- Guides a press ram, stops it turning and ends its forward travel. 300 a year.
- Datum: seat face in the steel head; forward is toward the tool.
- Head: 80 mm bore, with a 6 mm wide grease groove 41 forward. Behind the seat, a 106 mm recess with six M6 on 92 mm from 0 degrees and a 6 mm dowel at 90.
- Front: a collar with 74 mm bore from 82 forward; a wiper's back at 94.
- Ram: 64.95 mm, sliding at 300 mm/s, with three grooves 10 wide at 30, 150 and 270 degrees.
- Three bronze keys, centred 41 forward: stems 9.88 x 72, tips at radius 28.7, 7.8 high; heads 14 wide, 2.6 thick.
- Torque: 135 N m.
- The ram's nut, 78 mm outside and 65 inside, must stop solid 13.5 behind the seat, with up to 70 kN at creep speed. A rubber ring, 71 bore, 80 outside, 8 thick, sits round the stop and is met 2.5 earlier.

The bush guides a sliding ram, carries keys and takes a stop load, so I turn it in one piece from centrifugally cast phosphor bronze tube. The 65 mm bore leaves 0.05 mm of play over a length of 107.5 mm.

A flange 104 x 8 mm sits on the head from behind. The nut strikes forward, so the head's shoulder takes the blow and the six screws only hold the bush in place. The stop is a hub of 72 mm, over which the rubber ring stretches. After chamfers its face is 71 by 66 mm: 70 kN / 538 mm² = 130 MPa.

The key slots are milled from outside, 9.85 mm wide for a light press. They widen to 14.2 mm at radius 36.5, and that ledge carries the key's head so it can't sink onto the ram. The head's bore closes it in from above.

Three 4 mm holes between the keys lead grease to a 6 mm groove inside. The front steps down to 73.8 mm to enter the collar behind the wiper.

CAD program (FreeCAD, mm):

```python
"""Guide bush.

Its axis is y, with the origin at its front end and the tool toward -y; the seat face is at y = 94.
A station (..._Y) is a distance behind the steel head's front face, which lies at y = -2.
"""

import math
import FreeCAD as App
import Part
from FreeCAD import Vector

REAR = Vector(0, 1, 0)
CLEARANCE = {2.5: 2.7, 3: 3.4, 4: 4.5, 5: 5.5, 6: 6.6, 8: 9, 12: 13.5}
EDGE = 0.5  # chamfer on turned edges
SLIP = 0.06


def contour(*steps, start=0, inside=False):
    """Corners (diameter, y) of a stepped face. A step is (diameter, length), with its front and rear chamfers if they aren't EDGE."""
    sign, corners = 1 if inside else -1, []
    for k, (d, length, *chamfers) in enumerate(steps):
        front, rear = chamfers or (EDGE, EDGE)
        front *= bool(d) and (k == 0 or sign * (steps[k - 1][0] - d) > 2 * front)
        rear *= bool(d) and (k == len(steps) - 1 or sign * (steps[k + 1][0] - d) > 2 * rear)
        corners += [(d + 2 * sign * front, start), (d, start + front), (d, start + length - rear), (d + 2 * sign * rear, start + length)]
        start += length
    return list(dict.fromkeys((round(d, 3), round(y, 3)) for d, y in corners))


def bore(*steps, start=0):
    return contour(*steps, start=start, inside=True)


def polar(radius, angle, y=0):
    """A point at that angle from +x toward +z."""
    return Vector(radius * math.cos(math.radians(angle)), y, radius * math.sin(math.radians(angle)))


def on_circle(way, diameter, angles, y=0):
    """Places (point, direction out of the face) on a circle."""
    return [(polar(diameter / 2, angle, y), way) for angle in angles]


def radial(radius, angles, y):
    """Places that look outward."""
    return [(polar(radius, angle, y), polar(1, angle)) for angle in angles]


def spaced(count, first=0):
    return [first + k * 360 / count for k in range(count)]


STROKE = 400
OVERRUN = 3.5  # from each end of the stroke to a solid stop; a buffer is met after 1
DOWEL_D = 6
GREASE_WAY_D = 4
GREASE_GROOVE_W = 6
GREASE_Y = 55
GUIDE_D = 80
GUIDE_SEAT_Y = 96
GUIDE_CIRCLE, GUIDE_ANGLES, GUIDE_THREAD = 92, spaced(6), (6, 14)
GUIDE_DOWEL_ANGLE = [90]
RAM_D = 65
SPLINE_ANGLES = spaced(3, 30)
SPLINE_FLOOR = 28.5
NUT_Y = 513
WIPER_Y = -5
WIPER_L = 7
WIPER_D = 74
GUIDE_Y, GUIDE_NOSE_L, GUIDE_FLANGE_D, GUIDE_FLANGE_T = WIPER_Y + WIPER_L, 13, 104, 8
GUIDE_L = GUIDE_SEAT_Y + GUIDE_FLANGE_T - GUIDE_Y  # without its stop
STOP_D = 72
GUIDE_STOP_L = NUT_Y - STROKE - OVERRUN - GUIDE_Y - GUIDE_L
GUIDE_OUTSIDE = contour((WIPER_D - 0.2, GUIDE_NOSE_L), (GUIDE_D - SLIP, GUIDE_L - GUIDE_NOSE_L - GUIDE_FLANGE_T), (GUIDE_FLANGE_D, GUIDE_FLANGE_T), (STOP_D, GUIDE_STOP_L))
GUIDE_INSIDE = bore((RAM_D, GUIDE_L + GUIDE_STOP_L))
GUIDE_GROOVE = (RAM_D + 3, RAM_D, GREASE_Y - GUIDE_Y - GREASE_GROOVE_W / 2, GREASE_GROOVE_W)
GUIDE_GREASE_HOLES = radial(GUIDE_D / 2, spaced(3, 90), GREASE_Y - GUIDE_Y)  # one between each two keys
GUIDE_HOLES = on_circle(REAR, GUIDE_CIRCLE, GUIDE_ANGLES, GUIDE_L)
GUIDE_DOWEL = on_circle(REAR, GUIDE_CIRCLE, GUIDE_DOWEL_ANGLE, GUIDE_L)
GUIDE_SLOT_W = 9.85
GUIDE_KEY_L = 72
GUIDE_KEY_GAP = 0.2
GUIDE_LEDGE_W = 14.2
GUIDE_LEDGE_R = 36.5
GUIDE_KEY_CENTRES, GUIDE_KEY_STEM_H = GUIDE_KEY_L - GUIDE_SLOT_W, GUIDE_LEDGE_R - SPLINE_FLOOR - GUIDE_KEY_GAP
GUIDE_KEYS = radial(SPLINE_FLOOR + GUIDE_KEY_GAP, SPLINE_ANGLES, GREASE_Y - GUIDE_Y)
WALL_THROUGH = 13  # depth that takes a small hole through the wall


def half_section(outside, inside):
    points = [Vector(d / 2, y, 0) for d, y in outside + inside[::-1]]
    return Part.Face(Part.makePolygon(points + points[:1]))


def turned(outside, inside):
    return half_section(outside, inside).revolve(Vector(0, 0, 0), REAR, 360)


def groove(root, mouth, y, width):
    return turned([(root, y), (root, y + width)], [(mouth, y), (mouth, y + width)])


def flat_hole(place, d, depth):
    point, way = place
    return Part.makeCylinder(d / 2, depth, point, way * -1)


def slot(place, centres, width, height):
    """A round-ended slot along y, from its place outward."""
    point, way = place
    side = way.cross(REAR) * (width / 2)
    tip = REAR * (width / 2)
    front, rear = point - REAR * (centres / 2), point + REAR * (centres / 2)
    outline = Part.Wire([
        Part.LineSegment(front + side, rear + side).toShape(),
        Part.Arc(rear + side, rear + tip, rear - side).toShape(),
        Part.LineSegment(rear - side, front - side).toShape(),
        Part.Arc(front - side, front - tip, front + side).toShape(),
    ])
    return Part.Face(outline).extrude(way * height)


def sunk(places, depth):
    return [(point - way * depth, way) for point, way in places]


bush = turned(GUIDE_OUTSIDE, GUIDE_INSIDE)
bush = bush.cut(groove(*GUIDE_GROOVE))
for place in GUIDE_KEYS:
    bush = bush.cut(slot(place, GUIDE_KEY_CENTRES, GUIDE_SLOT_W, GUIDE_KEY_STEM_H))
for place in sunk(GUIDE_KEYS, -GUIDE_KEY_STEM_H):
    bush = bush.cut(slot(place, GUIDE_KEY_CENTRES, GUIDE_LEDGE_W, GUIDE_D / 2 - GUIDE_LEDGE_R + 1))
for place in GUIDE_GREASE_HOLES:
    bush = bush.cut(flat_hole(place, GREASE_WAY_D, WALL_THROUGH))
for place in GUIDE_HOLES:
    bush = bush.cut(flat_hole(place, CLEARANCE[GUIDE_THREAD[0]], GUIDE_FLANGE_T))
for place in GUIDE_DOWEL:
    bush = bush.cut(flat_hole(place, DOWEL_D, GUIDE_FLANGE_T))

result = bush.removeSplitter()
Part.show(result)
```
